Needed 2,000 times a year, this part keeps rain, spray and sun off the flight electronics in a drone's nose, and carries two positioning antennas. It closes an eight-sided tub through a foam gasket, squeezed to 1 mm. From the middle of the tub's rear edge, with y forward, the rim's corners are at (±191, 0), (±191, 97), (±173, 184) and (±145, 213). Six M3 screws come inward through the tub's wall, 7.5 mm below its rim, at (±191, 39), (±77, 0) and (±87, 213). Inside, at each screw, a pocket leaves 1.5 mm of that wall; it is open at the rim, 13.9 mm wide there, and narrows to 13.2 mm at its foot, 16.5 mm below the rim. The units inside stay below the rim; only their leads rise above it. The antennas are 36 mm across, weigh 35 g each, have M12 studs 13 mm long, and must stand at least 240 mm apart with a clear view of the sky. Two rubber pads, 40 x 92 mm and 1 mm thick, are glued on the top.

ASA keeps its colour in the sun without paint, and injection moulding makes dome, cones and tabs in one shot with a 2.5 mm wall.

The antennas stand on cones near the front corners, 272 mm apart and 76 mm above the gasket, higher than the roof between them. Each cone has a 12.4 mm hole for the stud. The roof falls 7° toward the nose, so water runs off.

Since the screws come from the side, six tabs hang 14 mm into the tub. They are 12 mm wide and 4 mm thick, with holes for threaded inserts, and no screw pierces the roof. Those holes lie across the draw and are drilled in a jig. Two shallow recesses, 0.6 mm deep, place rubber pads on the top. The gate is at the rear edge.

The part in build123d (millimetres):

```python
"""Front cover, in the drone's coordinates: the nose points to -y, and the middle of the tub's rear edge, at its rim, is at (0, -179, 499)."""

import math
from functools import cache
from build123d import *

DRAFT = 1  # degrees, on mouldings
FLOOR_Z = 403
FRAME_R = 10
BEAM_H = 57.15
DECK_Z = FLOOR_Z + BEAM_H
REAR_DECK_T = 4.76
REAR_DECK_TOP = DECK_Z + REAR_DECK_T
FRONT_Y, FRONT_BACK_Y, FRONT_HALF_W = -388, -183, 187
BAND_Z, BAND_STEP, FRONT_RIM_Z = 471, 3, 499
REAR_Y = 438
COVER_WALL, GASKET_T = 2.5, 1
FRONT_COVER_TOP, FRONT_COVER_SLOPE = (-290, 541), 7  # a point (y, z) of the top, and its fall toward the nose
POST_AT = (136, -345)
POST_Z = 576
POST_BLEND = 4
FRONT_PAD_AT, FRONT_PAD = (70, 18), (40, 92)  # on the sloping top
PAD_RECESS = 0.6
TAB_W, TAB_T, TAB_DROP, TAB_SEAT = 12, 4, 15, 1.5  # tabs that take the covers' screws, and the wall in front of them
LOW_ARM_Z = FLOOR_Z + BEAM_H / 2
HIGH_ARM_Z = REAR_DECK_TOP + BEAM_H / 2  # the rear arms fold across the front ones
FRONT_PIVOT = (220, -323)
FRONT_SWEEP = -12
REAR_PIVOT = (248, 387)
REAR_SWEEP = 8
SIDE_NECK = 42
TAIL_L = 33
Z = Vector(0, 0, 1)
CUT = Mode.SUBTRACT


def tan(degrees):
    return math.tan(math.radians(degrees))


def spot(place, x=0, y=0, z=0):
    """A point of a place's own coordinates."""
    return (place * Pos(x, y, z)).position


def way(place, x=0, y=0, z=0):
    """A direction of a place's own coordinates."""
    return spot(place, x, y, z) - spot(place)


def rect(x0, x1, y0, y1):
    return [(x0, y0), (x1, y0), (x1, y1), (x0, y1)]


def centred(w, h, x=0, y=0):
    return rect(x - w / 2, x + w / 2, y - h / 2, y + h / 2)


def both_sides(half):
    """The whole outline from its right half, which runs from front to back."""
    return half + [(-x, y) for x, y in reversed(half)]


def inset(points, by):
    """An anticlockwise outline with its sides moved inward: all by one amount, or each by its own."""
    by = by if isinstance(by, list) else [by] * len(points)
    sides = []
    for (x0, y0), (x1, y1), d in zip(points, points[1:] + points[:1], by):
        length = math.hypot(x1 - x0, y1 - y0)
        a, b = (y0 - y1) / length, (x1 - x0) / length
        sides.append((a, b, a * x0 + b * y0 + d))
    return [((c * e - f * b) / (a * e - d * b), (a * f - d * c) / (a * e - d * b)) for (a, b, c), (d, e, f) in zip(sides[-1:] + sides[:-1], sides)]


def outline(points, r=0, z=0, plane=Plane.XY):
    """A face at height z with rounded corners: one radius, or one for each corner."""
    corners, turns = [Vector(*p, z) for p in points], []
    for before, corner, after, radius in zip(corners[-1:] + corners, corners, corners[1:] + corners[:1], r if isinstance(r, list) else [r] * len(points)):
        back, on = (before - corner).normalized(), (after - corner).normalized()
        half = math.radians(back.get_angle(on)) / 2
        run = min(max(radius, 0) / math.tan(half), 0.495 * (before - corner).length, 0.495 * (after - corner).length)
        turns.append((corner + back * run, corner + (back + on).normalized() * (run * (1 - math.sin(half)) / math.cos(half)), corner + on * run) if run else (corner,))
    edges = []
    for turn, following in zip(turns, turns[1:] + turns[:1]):
        edges += [Edge.make_three_point_arc(*turn)] if len(turn) > 1 else []
        edges.append(Edge.make_line(turn[-1], following[0]))
    return Face(Wire(edges)).moved(plane.location)


def lofted(levels, plane=Plane.XY, ruled=True):
    return Solid.make_loft([outline(points, r, z, plane).outer_wire() for points, r, z in levels], ruled=ruled)


def stack(levels, plane=Plane.XY, mode=Mode.ADD):
    """A body through outlines (points, corner radius, height), with straight sides between them."""
    add(lofted(levels, plane), mode=mode)


def taper(points, z0, z1, r=0, draft=DRAFT, plane=Plane.XY, mode=Mode.ADD):
    """A block that narrows from z0 toward z1."""
    stack([(points, r, z0), (inset(points, abs(z1 - z0) * tan(draft)), r, z1)], plane, mode)


def revolved(profile, plane):
    return Solid.revolve(Face(Wire.make_polygon([plane.from_local_coords((r, 0, z)) for r, z in profile])), 360, Axis(plane.origin, plane.z_dir))


def turned(profile, plane=Plane.XY, mode=Mode.ADD):
    """A body of revolution about the plane's z from (radius, height) points."""
    add(revolved(profile, plane), mode=mode)


def post(places, d, z0, z1, draft=0, plane=Plane.XY, mode=Mode.ADD):
    """Round bosses, or holes, of diameter d at z0 that narrow toward z1."""
    tip = d / 2 - abs(z1 - z0) * tan(draft)
    add([revolved([(0, z0), (d / 2, z0), (tip, z1), (0, z1)], Plane(plane.location * Pos(x, y))) for x, y in places], mode=mode)


def hole(at, along, d, depth, **more):
    """A drilled hole; more: tap, tap_depth, pitch, ream, countersink."""
    return dict(at=Vector(at), along=Vector(along).normalized(), d=d, depth=depth, **more)


def drill(holes):
    """Cuts drilled holes, with their points; threads are drawn at the major diameter."""
    drills = []
    for h in holes:
        r, deep = h.get("ream", h["d"]) / 2, h["depth"]
        mouth = [(h["tap"] / 2, -0.5), (h["tap"] / 2, h["tap_depth"]), (r, h["tap_depth"])] if "tap" in h else [(r, -0.5)]
        if "countersink" in h:
            mouth = [(h["countersink"] / 2, -0.5), (h["countersink"] / 2, 0), (r, h["countersink"] / 2 - r)]
        drills.append(revolved([(0, -0.5), *mouth, (r, deep), (0, deep + r * 0.6)], Plane(origin=h["at"], z_dir=h["along"])))
    add(drills, mode=CUT)


def tail_place(pivot, sweep, z):
    """The middle of a side socket's tail, with x along the arm."""
    return Pos(*pivot, z) * Rot(0, 0, sweep) * Pos(-SIDE_NECK - TAIL_L, 0, 0)


TAILS = {
    "nose": Pos(0, FRONT_Y + TAIL_L, LOW_ARM_Z) * Rot(0, 0, -90),
    "front right": tail_place(FRONT_PIVOT, FRONT_SWEEP, LOW_ARM_Z),
    "front left": tail_place((-FRONT_PIVOT[0], FRONT_PIVOT[1]), 180 - FRONT_SWEEP, LOW_ARM_Z),
    "rear right": tail_place(REAR_PIVOT, REAR_SWEEP, HIGH_ARM_Z),
    "rear left": tail_place((-REAR_PIVOT[0], REAR_PIVOT[1]), 180 - REAR_SWEEP, HIGH_ARM_Z),
    "tail": Pos(0, REAR_Y - TAIL_L, LOW_ARM_Z) * Rot(0, 0, 90),
}


def xy(point):
    return (point.X, point.Y)


def facet(arm, along):
    """A point of the frame's wall that stands square to a side arm."""
    return xy(spot(TAILS[arm], TAIL_L, along))


FRONT_PLAN = both_sides([(143, FRONT_Y), facet("front right", -48), facet("front right", 40), (FRONT_HALF_W, FRONT_BACK_Y)])


def front_plan(z, by=0):
    """The front frame's outline at height z."""
    return inset(FRONT_PLAN, by - (z - LOW_ARM_Z) * tan(DRAFT) - BAND_STEP * (z > BAND_Z))


def cover_screws(plan, rim, places):
    """Where a cover's screws enter the frame: z points out of the wall. places: (side of the outline, share along it)."""
    z, found = rim - TAB_DROP / 2, []
    for k, share in places:
        a, b = Vector(*plan(z)[k], z), Vector(*plan(z)[k + 1], z)
        along = (b - a).normalized()
        out = (along.cross(Z) - Z * tan(DRAFT)).normalized()
        found.append(Plane(origin=a + (b - a) * share, x_dir=along, z_dir=out).location)
    return found


FRONT_COVER_SCREWS = cover_screws(front_plan, FRONT_RIM_Z, [(2, 0.6), (3, 0.3), (3, 0.7), (4, 0.4)]) + cover_screws(lambda z: front_plan(z)[-1:] + front_plan(z), FRONT_RIM_Z, [(0, 0.2), (0, 0.8)])


def tab_plane(screw):
    """Where a cover's tab bears on the frame: y points inward."""
    return Plane(origin=spot(screw, 0, 0, -TAB_SEAT), x_dir=way(screw, 1, 0, 0), z_dir=Z)


FRONT_COVER_Z = FRONT_RIM_Z + GASKET_T
FRONT_TOP = Plane(Pos(0, *FRONT_COVER_TOP) * Rot(FRONT_COVER_SLOPE, 0, 0))
POSTS = [(side * POST_AT[0], POST_AT[1]) for side in (1, -1)]


def front_dome(by=0):
    """The front cover's outside, or with by the room that far inside it."""
    rim, lean = front_plan(FRONT_RIM_Z, by), [15, 19, 21, 30, 21, 19, 15, 14]
    with BuildPart() as dome:
        stack([(rim, FRAME_R - by, FRONT_COVER_Z - by), (inset(rim, 0.3), FRAME_R - by, FRONT_COVER_Z + 7), (inset(rim, lean), 22 - by, FRONT_COVER_Z + 58)])
        split(bisect_by=FRONT_TOP.offset(-by), keep=Keep.BOTTOM)
        fillet(dome.faces().sort_by(Axis.Z)[-1].edges(), 8 - by)
        for x, y in POSTS:
            turned([(0, FRONT_COVER_Z + 9), (33 - by, FRONT_COVER_Z + 9), (21.5 - by, POST_Z - 2 - by), (19.5 - by, POST_Z - by), (0, POST_Z - by)], Plane(Pos(x, y)))
            fillet(dome.edges(Select.NEW), POST_BLEND + by)
    return dome.part


def cover_tabs(screws, rim, inside):
    """Tabs that hang from a cover into its frame."""
    with BuildPart() as tabs:
        for at in screws:
            plane, up = tab_plane(at), rim - tab_plane(at).origin.Z
            grow = up * tan(DRAFT)
            stack([(rect(-TAB_W / 2, TAB_W / 2, grow, TAB_T - 0.07), 0, up - TAB_DROP), (rect(-TAB_W / 2 - 0.3, TAB_W / 2 + 0.3, -grow, TAB_T + 0.07), 0, up)], plane)
            stack([(rect(-TAB_W / 2 - 0.3, TAB_W / 2 + 0.3, -1, TAB_T + 0.07), 0, up), (rect(-TAB_W / 2 - 0.8, TAB_W / 2 + 0.8, -1, TAB_T + 0.35), 0, up + 30)], plane)
        add(inside + Pos(0, 0, rim - 19) * Box(1000, 1000, 40, mode=Mode.PRIVATE), mode=Mode.INTERSECT)
    return tabs.part


def insert_holes(screws):
    return [hole(spot(at, 0, 0, -TAB_SEAT), -way(at, 0, 0, 1), 4, TAB_T + 0.5) for at in screws]


def cover_face(top, pad_at, pad, ridge):
    """Recesses for the pads, and two ridges between them."""
    for side in (1, -1):
        taper(centred(pad[0] + 0.8, pad[1] + 0.8, side * pad_at[0], pad_at[1]), 0.5, -PAD_RECESS, 2.4, 12, top, CUT)
        taper(centred(6, pad[1] + ridge[1], side * ridge[0], pad_at[1] - ridge[1] / 2), -0.3, 0.9, 2, 45, top)


@cache
def front_cover_moulding():
    with BuildPart() as cover:
        add(front_dome())
        add(front_dome(COVER_WALL), mode=CUT)
        add(cover_tabs(FRONT_COVER_SCREWS, FRONT_COVER_Z, front_dome(COVER_WALL / 2)))
        cover_face(FRONT_TOP, FRONT_PAD_AT, FRONT_PAD, (34, 24))
        post(POSTS, 12.4, POST_Z - COVER_WALL, POST_Z, mode=CUT)
    return cover.part


with BuildPart() as cover:
    add(front_cover_moulding())
    drill(insert_holes(FRONT_COVER_SCREWS))

result = cover.part
```
